A pump module shows its state by an amber light in the front of its top cover, but the lamp sits on a wall far behind. This part brings the light forward. Datum: the centre of the cover's window, on the front face.

- Window: 11.2 mm wide, 3.9 mm high, through a 2.5 mm wall. The light should end flush with the face.
- Lamp: 3 mm in diameter, tip 100.6 mm behind the datum and 6.9 mm below it, pointing forward.
- Two spring clips hang from the cover, 51 to 59 mm behind the datum, with side faces 20.2 to 20.4 mm apart. Their toes reach 1.2 mm inward, 5.9 mm below the datum; a stop above them ends 1.8 mm below it.
- It is pushed in from behind, before the cover is fitted, and must then stay put without glue or screws.
- 4 to 55 °C, 2,000 a year.

The lamp lies about 7 mm lower than the window over a distance of 100 mm. A straight bar tilted by 4 degrees joins them, so light meets no bend. The bar is 97.5 mm long and ends about 0.5 mm from the lamp's tip. At 3.5 mm thick it covers the 3 mm lamp and fits between the clips' toes and the stop.

It is moulded in amber polycarbonate, which is transparent and tough enough for snap barbs.

The bar is 20 mm wide to fill the space between the clips. In front it steps down to a nose 11 mm wide and 2.8 mm long, which fills the window and ends flush. The shoulders beside the nose stop the bar behind the wall.

A barb on each edge stands 0.55 mm proud. Its long slope faces forward and spreads the clips by about 0.4 mm as the bar is pushed in. Its steep rear face then catches in front of them, so the bar cannot slide back toward the lamp.

CAD program (CadQuery, mm):

```python
"""Status lens. The origin is the centre of the bar's front end, at the shoulders: 2.8 mm behind
the brief's datum and 0.1 mm below it. z runs forward along the bar, which rises by 4 degrees
when fitted; y points up."""

import cadquery as cq

DEPTH = 420
WALL = 2.5
PIPE_SIZE = (20, 3.5, 97.5)
CLIP_Y = 365

w, t, length = PIPE_SIZE
lens = cq.Workplane("XY").box(11, t, 2.8, centered=(True, True, False))
lens = lens.union(
    cq.Workplane("XY", origin=(0, 0, -length)).box(w, t, length, centered=(True, True, False))
)  # light pipe
for s in (-1, 1):  # barbs that spread the clips and catch in front of them
    barb = (
        cq.Workplane("XZ")
        .polyline([
            (s * (w / 2 + x), CLIP_Y - DEPTH + WALL + z)
            for x, z in ((0, 4.8), (0.55, 4.9), (0.55, 5.5), (0, 9))
        ])
        .close()
        .extrude(t / 2, both=True)
    )
    lens = lens.union(barb)

result = lens
```
